A cast epoxy post insulator, 130 mm high, holds a live copper terminal on its head. The terminal's screws need a threaded piece that is cast into the resin.
- The head is 58 mm across. The terminal lies flat on it, held by two M8 screws 18 mm apart, which reach up to 17 mm in.
- From the foot, an earthed insert reaches 42 mm into the same insulator.
- Voltage between the two: up to 12 kV during an earth fault, 75 kV impulse.
- When the switch closes, its blade pulls the terminal off the head with an estimated 3 kN. Tightening the screws also tries to turn the insert.
- The resin is cast hot round the insert and must not crack as it cools.
- Six per switchgear cell at 300 cells a year: 1,800.

Resin has to hold this insert against pull and twist without being split by it. I turn it from 6061-T6 bar, 34 mm across and 42 mm long. Aluminium's expansion is closer to that of epoxy than steel's is, so the resin is strained less as it cools.

A groove 6 mm wide and 3 mm deep takes the pull: 3,000 N on its ring of 292 mm² is about 10 MPa. A knurl on the outside stops it from turning. Resin that shrinks onto a sharp edge can crack from there, so the groove's two outer edges are rounded to 1 mm. This leaves 2 mm of the ring's width flat, or 188 mm²; if that took all the pull, it would bear 16 MPa.

The two M8 threads are 20 mm deep, 3 more than the screws reach, and leave 4 mm of wall. The groove starts 26 mm down, below the points of the drilled holes at 24.5. Beside a hole it would leave only 1 mm.

46 mm of resin remain to the earthed insert, so the impulse puts 1.6 kV/mm on it on average. The field crowds at edges, so the inner end is rounded to 6 mm.

The part in OpenSCAD (millimetres):

```openscad
// Twin insert, drawn upside down: the face under the terminal is on z = 0, and z runs into the resin.

$fn = 96;

eps = 0.01;

INSERT_D = 34;
INSERT_L = 42;
INSERT_NECK = 28;
INSERT_GROOVE = [26, 32];
GROOVE_R = 1;  // on its outer edges, so that the shrinking resin doesn't crack there
INSERT_R = 6;
INSERT_THREAD = 20;  // deep
TWIN_PITCH = 18;

thread = 8;
pitch = 1.25;  // M8 coarse
count = 2;

// A blind thread along z; the tap drill goes two pitches further and ends in its point.
module tapped_hole(thread, pitch, deep) {
    core = (thread - pitch) / 2;
    drilled = deep + 2 * pitch;
    rotate_extrude()
        polygon([
            [0, -eps],
            [thread / 2, -eps],
            [thread / 2, deep],
            [core, deep],
            [core, drilled],
            [0, drilled + core / tan(118 / 2)]
        ]);
}

// The points of a quarter circle about [x, z], from that angle on.
function quarter(x, z, radius, start) = [
    for (i = [0 : $fn / 4])
        [x + radius * cos(start + i * 360 / $fn),
         z + radius * sin(start + i * 360 / $fn)]
];

// The groove holds it against pull. The knurl that keeps it from turning is not drawn: the outside is smooth here.
module insert_blank() {
    r = INSERT_D / 2;
    neck = INSERT_NECK / 2;
    low = INSERT_GROOVE[0];
    high = INSERT_GROOVE[1];
    rotate_extrude()
        polygon(concat(
            [[0, 0], [r, 0]],
            quarter(r - GROOVE_R, low - GROOVE_R, GROOVE_R, 0),
            [[neck, low], [neck, high]],
            quarter(r - GROOVE_R, high + GROOVE_R, GROOVE_R, -90),
            quarter(r - INSERT_R, INSERT_L - INSERT_R, INSERT_R, 0),
            [[0, INSERT_L]]
        ));
}

difference() {
    insert_blank();
    for (i = [0 : count - 1])
        translate([0, (i - (count - 1) / 2) * TWIN_PITCH, 0])
            tapped_hole(thread, pitch, INSERT_THREAD);
}
```
